Two 11.9 mm link rods run along the outside of our pump, from one end housing to the other, and slide 13.5 mm each way. Each needs a guard that keeps acid fumes and splashes off it. The guard must also let air pass between the housings, because only one of them has a vent. There is no pressure inside.

The housings' inner faces are 238 mm apart. In each, concentric with the rod, is a hole of 18 mm with a floor 8 mm down, so the floors are 254 mm apart. Each floor is the face of a PTFE bush in which the rod slides; two grooves along the bush's bore, 4 mm wide and 1 mm deep, let the air through. An O-ring of 15.5 × 1.5 mm seals each end in its hole.

Tie rods clamp the housings together over PTFE parts, which creep 0.6 mm shorter before the nuts are retightened. The guard must never take that clamping force. The pump's cylinders come within 13 mm of the rod's axis. Surroundings are at 0 to 40 °C. Quantity: 2,000 a year.

A tube does both jobs: it covers the rod and carries the air. It is drawn 6063-T6, 18 mm outside and 13 mm inside, with both ends turned and a fluoropolymer coat against the fumes.

- **Bore:** 13 mm leaves 0.55 mm all round the rod, an air passage of 21.5 mm². The grooves in the bushes are narrower, and half their depth stays open even when the guard rests against a bush.
- **Length:** 252.4 mm is 1.6 mm less than the space between the floors. After 0.6 mm of creep it still floats by 1 mm, so the clamping force stays in the pump's stack. Retightening does not bring the lost length back, so this 1 mm must also take all later creep. Measure between the housings' inner faces at each retightening, with the pump at room temperature: at 236.4 mm the guard would touch both floors, so fit shorter guards once the faces are less than 237.3 mm apart. That leaves room for another 0.6 mm of creep and for the 0.3 mm by which the stack's 65 mm of PTFE shrinks more than aluminium when it cools to 0 °C.
- **Ends:** they are turned to 17.9 mm over 9 mm to enter the 18 mm holes. The full-size middle cannot reach the holes, which are 8 mm deep.
- **Grooves:** 15.5 mm across and 2 mm wide, they squeeze the O-ring from 1.5 to 1.25 mm and leave 1.25 mm of wall beneath.
- **Groove position:** the centre is 3.5 mm from the end. If the guard slides fully to one side, the far groove's edge is 4.5 + 1.6 = 6.1 mm from the floor, still inside the hole.

CAD program (OpenSCAD, mm):

```openscad
// Link guard.

$fn = 96;

RUN = 0.1;
EDGE = 0.5;
HEAD_W = 49;
CYL_L = 86.5;
SETTLE = 1.6;  // the stack may close so far as the PTFE beds in and creeps
COLLAR_W = 8;
GUARD_D = 18;
GUARD_BORE = 13;
GUARD_IN = 8;
GUARD_RING = 15.5;
GUARD_GROOVE = 2;
GUARD_GROOVE_AT = 3.5;
CYL_AT = HEAD_W / 2 + COLLAR_W;
FLANGE_AT = CYL_AT + CYL_L;
GUARD_L = 2 * (FLANGE_AT + GUARD_IN) - SETTLE;
eps = 0.01;

// A round boss, or a hole, from z0 to z1.
module rod(d, z0, z1) {
    translate([0, 0, z0])
        cylinder(d = d, h = z1 - z0);
}

module tube(inside, outside, length) {
    difference() {
        rod(outside, 0, length);
        rod(inside, -eps, length + eps);
    }
}

module guard() {
    difference() {
        union() {
            // the guard's body at the size of its turned ends, chamfered
            hull() {
                rod(GUARD_D - RUN - 2 * EDGE, 0, GUARD_L);
                rod(GUARD_D - RUN, EDGE, GUARD_L - EDGE);
            }
            rod(GUARD_D, GUARD_IN + 1, GUARD_L - GUARD_IN - 1);
        }
        for (z = [GUARD_GROOVE_AT, GUARD_L - GUARD_GROOVE_AT])
            translate([0, 0, z - GUARD_GROOVE / 2])
                tube(GUARD_RING, GUARD_D, GUARD_GROOVE);
        rod(GUARD_BORE, -eps, GUARD_L + eps);
    }
}

guard();
```
